This piece joins a toy robot's forearm to its body and is the arm's pivot. Distances run from the shoulder's centre, outward along the pivot and forward. The body's wall lies from 8.3 to 5.5 mm inboard, with a 7.55 mm bore split into two halves that close round the pivot. Outside the wall sits an O-ring, 10.5 mm inside with 1.5 mm cord. Next comes a round shoulder shell, slid on from inboard, with a 10.65 mm bore from 4.3 to 1.4 mm inboard that must be kept from moving outward. Beyond that bore the shell leaves 11.85 mm, and a slot, open outward, lets the arm out forward: it is 10.3 mm high at the pivot, 12.1 mm at 6 mm forward and 15.9 mm at 10.2 mm forward. The forearm's two halves close round the link 6.5 mm out and 13 mm forward, pointing 11° inward; they have a hexagonal hole 10.5 mm across flats in a 1.6 mm wall and must not twist. The arm swings 83°, and a child may push with 20 N at 45 mm forward. Need: 200,000 a year.

Both neighbours close in halves, so the link can have a flange at each end and needs no screw.

On the body side a 7.4 mm peg ends in a 10.2 mm flange. That is small enough to pass the shell's 10.65 mm bore when the shell is slid on. A 10.5 mm hub carries the O-ring and the shell, and an 11.7 mm knob behind it stops the shell with a step of about 0.5 mm.

The arm then swells toward the elbow and ends in a hexagonal tenon, 10.4 mm across flats, with a 12.8 mm flange behind the forearm's wall. The flats stop it twisting.

Moulded ABS is strong enough. The push puts 20 × 45 = 900 N·mm on the peg, whose hollow section has a modulus of 34 mm³, so it sees 26 MPa. Cores along the pivot and from the elbow thin the thick parts, but leave 3.7 mm of wall in the knob and about 4 mm at the elbow. ABS is best kept below about 3.5 mm, so sinks may still show there. The gate must feed the knob or the elbow directly, not through the peg's 1.4 mm wall, so that they can be packed.

The part in FreeCAD (millimetres):

```python
"""Arm link, about the shoulder's centre: x runs outward along the pivot, and forward is -y. SHOULDER_X and ARM_SEAT count from the robot's middle."""

from math import cos, radians, sin, sqrt, tan
import FreeCAD as App
import Part
from FreeCAD import Vector

RIB_DRAFT = 0.6
GAP = 0.1
SHOULDER_X = 43.5
SHOULDER_R = 11.5
ARM_SEAT = (35.2, 38)  # the body's bearing, inside and outside
ARM_PEG_D, ARM_FLANGE_D, ARM_HUB_D, ARM_CORE_D = 7.4, 10.2, 10.5, 4.6
ARM_KNOB_D, ARM_GRIP = 11.7, 2.9  # the shoulder slides on the hub, and the O-ring holds it against the knob
RING_CORD, RING_SQUEEZE = 1.5, 0.32  # greased O-rings 10.5 x 1.5 at shoulders and wrists
ELBOW, TOE_IN = (6.5, 13), 11  # outboard and forward of the shoulder; the forearms point inward
TENON_AF, TENON_FLANGE_AF, TENON_L = 10.4, 12.8, 1.7
FRONT = App.Placement(Vector(), App.Rotation(Vector(1, 0, 0), 90))  # x to the right, y up, z forward
SIDE = App.Placement(Vector(), App.Rotation(Vector(1, 1, 1), 120))  # x backward, y up, z to the right


def slope(angle):
    return tan(radians(angle))


def polar(r, angle):
    return r * cos(radians(angle)), r * sin(radians(angle))


def pos(x, y):
    return App.Placement(Vector(x, y, 0), App.Rotation())


def placed(shape, placement):
    return shape.transformed(placement.toMatrix())


def turned(*corners):
    """A solid of revolution about z through corners (radius, z)."""
    points = [Vector(r, 0, z) for r, z in corners]
    face = Part.Face(Part.makePolygon(points + points[:1]))
    solid = face.revolve(Vector(0, 0, 0), Vector(0, 0, 1), 360)
    if solid.Volume < 0:
        solid.reverse()
    return solid


def boss(d, tip, root, draft=RIB_DRAFT):
    """A boss or core pin: d across at its tip, thicker toward its root."""
    return turned((0, tip), (d / 2, tip), (d / 2 + abs(root - tip) * slope(draft), root), (0, root))


SEAT_IN, SEAT_OUT = (x - SHOULDER_X for x in ARM_SEAT)
FLANGE_IN = SEAT_IN - 1.7
RING_SEAT = SEAT_OUT + RING_CORD - RING_SQUEEZE
KNOB_FROM = RING_SEAT + ARM_GRIP
FOREARM = App.Placement(Vector(ELBOW[0], -ELBOW[1], 0), App.Rotation(Vector(0, 0, 1), -TOE_IN))
UPPER_ARM = [(7, 0, 4.9), (6.9, 6, 5.8), (*ELBOW, 7.6)]  # outboard, forward, radius


def hexagon(across, z0, z1):
    points = [Vector(*polar(across / sqrt(3), 60 * k), z0) for k in range(6)]
    return Part.Face(Part.makePolygon(points + points[:1])).extrude(Vector(0, 0, z1 - z0))


def pivot_core():
    return placed(boss(ARM_CORE_D - 0.4, SHOULDER_R - 1.2, FLANGE_IN - 1), SIDE)


def arm_core():
    return placed(boss(6, 4, ELBOW[1] + 6, 3), pos(ELBOW[0] - 0.3, 0) * FRONT)


peg, flange, hub, knob, end = ARM_PEG_D / 2, ARM_FLANGE_D / 2, ARM_HUB_D / 2, ARM_KNOB_D / 2, SHOULDER_R + 1.2
places = [pos(x, -ahead) for x, ahead, _ in UPPER_ARM[:-1]] + [FOREARM * pos(0, GAP)]
link = placed(turned((0, FLANGE_IN), (flange - 0.3, FLANGE_IN), (flange, FLANGE_IN + 0.3), (flange, SEAT_IN - 0.1), (peg, SEAT_IN - 0.05), (peg, SEAT_OUT + 0.2),
                     (hub - 0.3, SEAT_OUT + 0.3), (hub, SEAT_OUT + 0.6), (hub, KNOB_FROM), (knob, KNOB_FROM + 0.02),
                     (knob, end - 1.4), (knob - 1.4, end - 0.2), (2.2, end), (1.6, end + 0.3), (0, end + 0.45)), SIDE)

half_turn = App.Placement(Vector(), App.Rotation(Vector(0, 0, 1), 180))
sections = [placed(Part.Wire(Part.makeCircle(r)), place * FRONT * half_turn) for place, (_, _, r) in zip(places, UPPER_ARM)]
link = link.fuse(Part.makeLoft(sections, True, False, False, 8)).removeSplitter()

tenon = FOREARM * FRONT
link = link.cut(placed(turned((4, -GAP + 0.01), (9, -GAP - 0.3), (9, 1), (4, 1)), tenon))
link = link.fuse(placed(hexagon(TENON_AF, -1, TENON_L + 1), tenon)).removeSplitter()
tenon_flange = hexagon(TENON_FLANGE_AF, 0, 5).common(
    turned((0, TENON_L - 0.3), (8, TENON_L + 0.2), (8, TENON_L + 1.3), (0, TENON_L + 1.8)))
link = link.fuse(placed(tenon_flange, tenon)).removeSplitter()

for core in (pivot_core(), arm_core()):
    link = link.cut(core)

result = link.removeSplitter()
Part.show(result)
```
